Job: draw cooling air through a 2000 W motor that sheds roughly 550 W as heat. The fan sits on the armature shaft and idles at up to 20,000 r/min.

The datum is the front end of an insulating sleeve on the shaft, which is 19 mm across and stops the fan. Forward is away from the windings.

- Shaft: 16 mm, plain in front of the sleeve.
- A fixed baffle stands 5 mm behind the datum. Air arrives through its eye, which is 62 mm wide on the fan's side.
- A fixed bearing hub ends 17 mm in front of the datum.
- The surrounding walls leave a space 98 mm across, and air leaves outward at the front.

The armature is balanced after the fan is on. Dust and warm air pass through it. Make 8,000 a year.

At 20,000 r/min strength decides the shape. The fan is 90 mm across, so its rim runs at 94 m/s, with 4 mm left to the walls.

It is injection moulded in PA6-GF30: a 2.5 mm front disc, a 14 mm long hub and 13 straight radial blades, 2 mm thick at the root. The blades reach 3 mm behind the datum, which leaves 2 mm to the baffle.

A blade weighs about 0.7 g at 34 mm radius, so it pulls outward with about 105 N. That pull acts well behind the disc and would dish it. Ribs as tall as the hub therefore tie each blade to the hub, and 1 mm fillets ease the roots.

The bore is moulded small and reamed to 15.92 mm, so the fan runs true and presses onto the shaft with 0.08 mm of interference.

The part in FreeCAD (millimetres):

```python
"""Fan. z runs rearward from the disc's front face; the brief's datum, the sleeve's front end, is at z = 14."""

import math

import FreeCAD as App
import Part
from FreeCAD import Vector

SHAFT_D = 16
FAN_D = 90
FAN_H = 17
FAN_HUB = 14
FAN_DISC = 2.5
FAN_BLADES = 13
FAN_BORE = SHAFT_D - 0.08

ORIGIN = Vector(0, 0, 0)
DRAFT = math.tan(math.radians(1))


def drafted_bars(radius, length, top):
    """Ring of radial bars, 2 wide at z = 2, with 1 degree of draft on all sides."""
    x1, x2 = radius - length / 2, radius + length / 2
    inset = (top - 2) * DRAFT
    # makeWedge narrows along y, so the bar is stood up afterwards
    bar = Part.makeWedge(
        x1, 2, -1, -1 + inset, x1 + inset,
        x2, top, 1, 1 - inset, x2 - inset,
    ).rotated(ORIGIN, Vector(1, 0, 0), 90)
    return [bar.rotated(ORIGIN, Vector(0, 0, 1), i * 360 / FAN_BLADES) for i in range(FAN_BLADES)]


disc = Part.makeCylinder(FAN_D / 2, FAN_DISC)
hub_r = (SHAFT_D + 7) / 2
hub = Part.makeCone(hub_r, hub_r - FAN_HUB * DRAFT, FAN_HUB)
blades = drafted_bars(FAN_D / 2 - 11, 21, FAN_H)
# ribs tie the blades to the hub, so that they don't dish the disc at speed
ribs = drafted_bars(FAN_D / 4, FAN_D / 2 - 20, FAN_HUB)

body = disc.multiFuse([hub] + blades + ribs).removeSplitter()
root_edges = [
    e for e in body.Edges
    if abs(e.CenterOfMass.z - FAN_DISC) < 0.01 and 5 < e.Length < FAN_D
]
body = body.makeFillet(1, root_edges)

result = body.cut(Part.makeCylinder(FAN_BORE / 2, FAN_HUB))
Part.show(result)
```
